This shaft is fixed in a jib crane's boom and turns with it in the column's head. Heights in mm run down from the upper bearing's back. The boom, bored 125, lies from −275.6 to −49, and a loose ring fills −49 to 0. Tapered bearings 120 × 180 × 38 sit at 0 to 38 and 198 to 236, with lip seals for a 120 shaft at 60 to 72 and 164 to 176. Two brake plugs 20.7 across rub at 118. A sleeve, an M115 × 2 nut ending at 294 and a retaining ring for a 4 1/4 in shaft follow. The moment peaks at 14.3 kN m at the upper bearing. A 30 mm cable passes inside, and three M5 screws on a 97.5 circle hold a cap on top, centred by a spigot 71.6 across and 8 long. Yearly need: 150.

Bending at the upper bearing governs. With 120 outside and a 70 bore for the cable, 14.3 kN m gives 95 MPa. I turn it from 42CrMo4 hollow bar bought at 30 HRC, so nothing is hardened after machining, and grind the seats.

It isn't welded. A shank 0.06 over the boom's bore is chilled and dropped in until a head, 140 across and 9 thick, lands on the boom. An R40 blend leads from shank to bearing seat, where the moment is greatest.

The upper cone has to travel over the whole lower part. The seal tracks are therefore 119.8, so it passes without scoring them, and the brake's waist is 118. Below the lower seat a taper 5.5 long opens the seal's lip. The ring's groove starts 1.5 beyond the nut, so a nut that works loose is caught there.

The part in CadQuery (millimetres):

```python
"""Main spindle."""

from math import ceil, radians, sqrt, tan

import cadquery as cq

IN = 25.4
BOOM_Z, FLANGE_Z = 3588, 3194
LEAD_IN, EDGE_BREAK = 1, 0.5
DRILL_POINT = 140
FLANGE_T = 25
HEAD_H = 347  # with its dust cap
BOOM_H = 9 * IN
SPOT_DEPTH = 1
NECK = 140
HOLE = 125  # in the boom, which sits on the neck ring
SEAT_LEAD = 2.75  # a side, ISO 6194's lead-in for the seal's lip
SEAT, WIDTH = 120, 38  # ISO 355 bearing 32024 X
SPREAD, WAIST, BORE = 236, 118, 70
SEAL_W, SLEEVE_H = 15, 34  # lip seal 140 x 180 x 15 of DIN 3760's form A
THREAD, NUT_H = 115, 24  # ISO 261 M115 x 2
CLIP_SHAFT, CLIP_GROOVE, CLIP_SLOT, CLIP_LAND = 108, 103.25, 3.05, 7  # ASME B18.27, 4 1/4 in
CONE_FIT = -0.02
SHANK_FIT = 0.06  # H7/r6 in tube and doublers
BLEND_R = 40  # from shank to cone seat, where the moment is greatest
UNDERCUT_R, UNDERCUT_W, UNDERCUT_RAMP = 0.8, 3, 1.5  # for the grinding wheel, under the head, where there is no moment
RAMP = 3
LIP_SLOPE = 2  # a lip's lead-in is so many times as long as it is high
SEAL_GAP = 4  # between outer seal and cone
GREASE_ROOM, INNER_SEAL_W = 22, 12  # each nipple feeds its own bearing, and the brake stays dry
TRACK_FIT = -0.2  # the low end of h11 under the inner seals, so that a cone passes without scoring their tracks
RELIEF_W = 4
RELIEF_DEPTH = 1.5
TAKE_UP = 2
BACK_OFF = 1.5  # a nut that comes loose stops here, on its circlip
SPINDLE_HEAD_T = 9
MOUTH_STEP = 2
CAP_SPIGOT = 8
DUST_T = 6
CAP_SCREWS = 3
CAP_CORE = 4.2
CAP_TAP = 12
CAP_DRILL = 16
CAP_SCREW_D = 5
HEAD_Z = FLANGE_Z + FLANGE_T
DUST_Z = HEAD_Z + HEAD_H - DUST_T
CAP_FLOOR = CAP_SPIGOT + 2 * LEAD_IN
CENTRE_SEAT = LEAD_IN / tan(radians(30))  # for a 60 degree pipe centre

# heights along the spindle, from the first cone
seal_floor = WIDTH + GREASE_ROOM + INNER_SEAL_W
slide_from = SPREAD - WIDTH - TAKE_UP
nut_at = SPREAD + SLEEVE_H
thread_from = nut_at - TAKE_UP
relief_from = thread_from - RELIEF_W
thread_to = nut_at + NUT_H + BACK_OFF
groove_to = thread_to + CLIP_SLOT
end = ceil(groove_to + CLIP_LAND)
gap = BOOM_Z - (DUST_Z - (SEAL_GAP + SEAL_W + LEAD_IN))
ring_h = gap + SPOT_DEPTH
head_at = SPOT_DEPTH - gap - BOOM_H
back = head_at - SPINDLE_HEAD_T
floor = back + CAP_FLOOR
cap_circle = (HOLE + BORE) / 2

# radii
shank, head, seat = (HOLE + SHANK_FIT) / 2, NECK / 2, (SEAT + CONE_FIT) / 2
track, waist = (SEAT + TRACK_FIT) / 2, WAIST / 2
thread, root, undercut = THREAD / 2, THREAD / 2 - RELIEF_DEPTH, HOLE / 2 - UNDERCUT_R
bore, mouth = BORE / 2, (BORE + MOUTH_STEP) / 2
groove, tip = CLIP_GROOVE / 2, CLIP_SHAFT / 2

blend_l = sqrt(BLEND_R ** 2 - (BLEND_R - (shank - seat)) ** 2)
blend_from, blend_to = (shank, -ring_h), (seat, blend_l - ring_h)


def tapped_hole(d, depth, core, drilled):
    """A blind tapped hole below the origin, with the drill's point."""
    point = core / 2 / tan(radians(DRILL_POINT / 2))
    return (
        cq.Workplane("XZ")
        .polyline([(0, 0), (d / 2, 0), (d / 2, -depth), (core / 2, -depth), (core / 2, -drilled), (0, -drilled - point)])
        .close()
        .revolve(360, (0, 0, 0), (0, 1, 0))
    )


shaft = (
    cq.Workplane("XZ")
    .moveTo(*blend_from)
    .radiusArc(blend_to, BLEND_R)
    .polyline([
        (seat, WIDTH), (track, WIDTH + RAMP), (track, seal_floor),
        (waist, seal_floor + RAMP), (waist, SPREAD - seal_floor - RAMP),
        (track, SPREAD - seal_floor), (track, slide_from - RAMP),
        (seat, slide_from), (seat, relief_from - LIP_SLOPE * SEAT_LEAD), (seat - SEAT_LEAD, relief_from),
        (root, relief_from), (root, thread_from), (thread, thread_from),
        (thread, thread_to - RELIEF_DEPTH), (root, thread_to),
        (groove, thread_to), (groove, groove_to), (tip, groove_to), (tip, end - LEAD_IN), (tip - LEAD_IN, end),
        (bore + LEAD_IN, end), (bore, end - CENTRE_SEAT),
        (bore, floor), (mouth, floor), (mouth, back + LEAD_IN), (mouth + LEAD_IN, back),
        (head - EDGE_BREAK, back), (head, back + EDGE_BREAK), (head, head_at),
        (undercut + UNDERCUT_R, head_at),
    ], includeCurrent=True)
    .tangentArcPoint((-UNDERCUT_R, UNDERCUT_R))
    .lineTo(undercut, head_at + UNDERCUT_W - UNDERCUT_RAMP)
    .lineTo(shank, head_at + UNDERCUT_W)
    .close()
    .revolve(360, (0, 0, 0), (0, 1, 0))
)

cap_hole = tapped_hole(CAP_SCREW_D, CAP_TAP, CAP_CORE, CAP_DRILL).val()
cap_holes = (
    cq.Workplane(cq.Plane(origin=(0, 0, back), xDir=(1, 0, 0), normal=(0, 0, -1)))
    .polarArray(cap_circle / 2, 0, 360, CAP_SCREWS)
    .eachpoint(lambda loc: cap_hole.moved(loc), True)
)

result = shaft.cut(cap_holes)
```
